Each of a pool robot's two brushes turns on a fixed pin at its inner end, and would rub on the plate that carries the pin. A part between them takes the end thrust.

- Datum: the plate's face, on the pin's axis.
- Pin: 9 mm diameter, standing 15 mm out of the plate.
- Plate: acetal, round, 47 mm across.
- Brush end: PP, at 2.9 mm from the plate. It touches with a ring of 35.4 to 38.6 mm diameter and a hub about 14 mm across; the soft cover round it is 45 mm across.
- Thrust: 7.5 N, as the robot turns on the spot; 110 rpm.
- Pool water and grit, no grease.
- Quantity: 60,000 a year, two per robot.

The disc needs low friction against both PP and acetal in water, so HDPE suits it. A simple two-plate injection mould, parted at the flat face, makes it with its hole.

It is 2.4 mm thick in a 2.9 mm gap. The 0.5 mm of play lets the brush turn freely and lets water rinse the faces. The bore is 9.3 mm, loose on the pin, so the disc may turn with either neighbour and share the wear.

At 47 mm across it matches the plate and covers the brush's end out to the 45 mm of the soft cover. The brush bears on about 270 mm², so 7.5 N gives only 0.03 MPa. One edge is bevelled by 0.6 mm.

CAD program (CadQuery, mm):

```python
"""Thrust disc."""

import cadquery as cq

DISC_D = 47
DISC_T = 2.4
TRUNNION_D = 9

result = (
    cq.Workplane("XY")
    .circle(DISC_D / 2)
    .extrude(DISC_T)
    .faces(">Z")
    .edges()
    .chamfer(0.6)
    .cut(cq.Workplane("XY").circle(TRUNNION_D / 2 + 0.15).extrude(DISC_T))
)
```
